The front cover closes a pocket shaver whose charging parts are live on mains, and 300,000 are needed a year. Measured from the middle of the head joint (x across, y toward the base, z toward the front), it lands on the frame at z = 6 over an outline 54 mm wide from y = 1.6 to 87.5, and is held by four ST2.2 x 9.5 screws at x = ±21, y = 9 and 81.5, whose heads sit at z = -5 under a 1.5 mm floor and which line up with 5.2 mm holes in the frame. It must also give two release levers a pivot at y = 9 in their 4.9 mm bores (z = -3.3 to 3.3), clear the switch's oval rim (11.6 x 38.2 mm at x = 13.3, y = 26.9) and the trimmer's surround (38.4 mm wide, back to y = 3.6), and mark the switch's positions at y = 23.8 (off) and 19.3 (on).

Live parts behind the cover call for a flame-retardant plastic, so it is moulded in ABS V0 with a 1.3 mm wall and sprayed silver. The long sides lean in 1.8 mm over the first 4.3 mm of height, which frees them from the mould.

Screws and lever pivots share two axes, so one boss does both jobs. Four 4.9 mm bosses reach down to z = -3.5, where they meet the screw floor. Draft thins them to about 4.6 mm near the tip, which leaves the levers 0.2 to 0.3 mm of play. The 1.85 mm pilot holes give each screw 8 mm of plastic, and a tapered end leads each boss into its hole.

The openings clear the switch rim and the surround by 0.15 mm. Two dots, 0.9 mm across and 0.2 mm high, mark off and on beside the switch.

The model, in CadQuery:

```python
"""Front cover."""

import cadquery as cq

BOTH = (1, -1)
DRAFT = 0.6
PLAY = 0.1
SLIP = 0.15
GAP = 0.2
COVER = 1.3
WALL = 1.5
RIB = 1.2
WIDTH, THICK, LENGTH, CORNER, BAND = 54, 24, 87.5, 2.5, 1.6
BEVEL_IN, BASE_IN, CROWN_IN, CROWN_H, SHOULDER_R = 1.8, 0.2, 9, 1.7, 2.2
TOP, SEAM = THICK / 2, THICK / 4
DECK = TOP - 2 - RIB
SCREW_X, PIVOT_Y, SCREW_Y, SCREW_SEAT = 21, 9, 81.5, -5
BOSS_D = 4.9
BOSS_END = SCREW_SEAT + WALL
PILOT_D = 1.85
SCREWS = [(s * SCREW_X, y) for y in (PIVOT_Y, SCREW_Y) for s in BOTH]
SWITCH_X, WELL_Y, BUTTON_Y, TRAVEL = 13.3, 26.9, 23.8, 4.5
SLIDER_L = 31.8
SLIDER_W = 9.5
MARK_X = 5.4
MARK_D = 0.9
WELL_L, WELL_W = SLIDER_L + TRAVEL + PLAY, SLIDER_W + 0.3
RIM = 0.9  # the least wall that fills
SURROUND_X = 19.2
SURROUND_Y = (-11.6, 3.6)
SURROUND_R = 1.4


def level(z, side, base, wall):
    outline = cq.Sketch().rect(WIDTH - 2 * side, 2 * (LENGTH - base)).vertices().fillet(CORNER - wall)
    return outline.moved(cq.Location(cq.Vector(0, 0, z)))


def case(wall=0):
    """The front of the case from the seam up, or the room inside it: a steep bevel, a round shoulder and a shallow crown."""
    flat, edges = CROWN_IN + wall, (BEVEL_IN + 0.7 * wall, BASE_IN + wall)
    crown = [level(TOP - wall - CROWN_H * k**2, *(flat + k * (edge - flat) for edge in edges), wall) for k in (1, 0.5, 0)]
    shoulder = TOP - wall - CROWN_H
    return (
        cq.Workplane("XY")
        .placeSketch(level(SEAM, 1.1 * wall, wall, wall), crown[0])
        .loft()
        .union(cq.Workplane("XY").placeSketch(*crown).loft())
        .edges()
        .filter(lambda e: abs(e.Center().z - shoulder) < PLAY)
        .fillet(SHOULDER_R - wall)
        .intersect(cq.Workplane("XY").box(2 * WIDTH, 2 * LENGTH, THICK, centered=(True, False, False)))
    )


def cover():
    band = (
        cq.Workplane("XY", origin=(0, (BAND + 0.15 - 1) / 2, TOP + 1))
        .workplane(invert=True)
        .rect(2 * WIDTH, BAND + 0.15 + 1)
        .extrude(TOP + 1, taper=DRAFT)
    )
    return case().cut(case(COVER)).cut(band)


def beyond_cover():
    """All that lies beyond the middle of the cover's wall: it trims the bosses."""
    return (
        cq.Workplane("XY", origin=(0, 0, SEAM))
        .box(WIDTH, LENGTH, THICK - SEAM, centered=(True, False, False))
        .cut(case(COVER / 2))
    )


def boss():
    """A screw boss at the origin, with its pilot hole."""
    lead_in = (
        cq.Workplane("XY", origin=(0, 0, BOSS_END + 2 * GAP))
        .workplane(invert=True)
        .circle(BOSS_D / 2 - GAP)
        .extrude(2 * GAP, taper=30)
    )
    pilot = (
        cq.Workplane("XY", origin=(0, 0, BOSS_END))
        .circle(PILOT_D / 2)
        .extrude(TOP - 1.6 - BOSS_END, taper=DRAFT)
    )
    return (
        cq.Workplane("XY", origin=(0, 0, TOP))
        .workplane(invert=True)
        .circle(BOSS_D / 2)
        .extrude(TOP - BOSS_END - 2 * GAP, taper=DRAFT)
        .union(lead_in)
        .cut(pilot)
    )


screw_boss, beyond = boss(), beyond_cover()
front = cover()
for x, y in SCREWS:
    front = front.union(screw_boss.translate((x, y, 0)).cut(beyond))

well = (
    cq.Workplane("XY", origin=(SWITCH_X, WELL_Y, DECK))
    .slot2D(WELL_L + 2 * (RIM + SLIP), WELL_W + 2 * (RIM + SLIP), 90)
    .extrude(TOP + 1 - DECK)
)
surround = (
    cq.Workplane("XY", origin=(0, 0, DECK))
    .rect(2 * (SURROUND_X + SLIP), 2 * (SURROUND_Y[1] + SLIP))
    .extrude(TOP + 1 - DECK)
    .edges("|Z")
    .fillet(SURROUND_R + SLIP)
)
marks = (  # marks for off and on
    cq.Workplane("XY", origin=(0, 0, TOP - PLAY))
    .pushPoints([(MARK_X, BUTTON_Y), (MARK_X, BUTTON_Y - TRAVEL)])
    .circle(MARK_D / 2)
    .extrude(PLAY + GAP)
)

result = front.cut(well).cut(surround).union(marks)
```
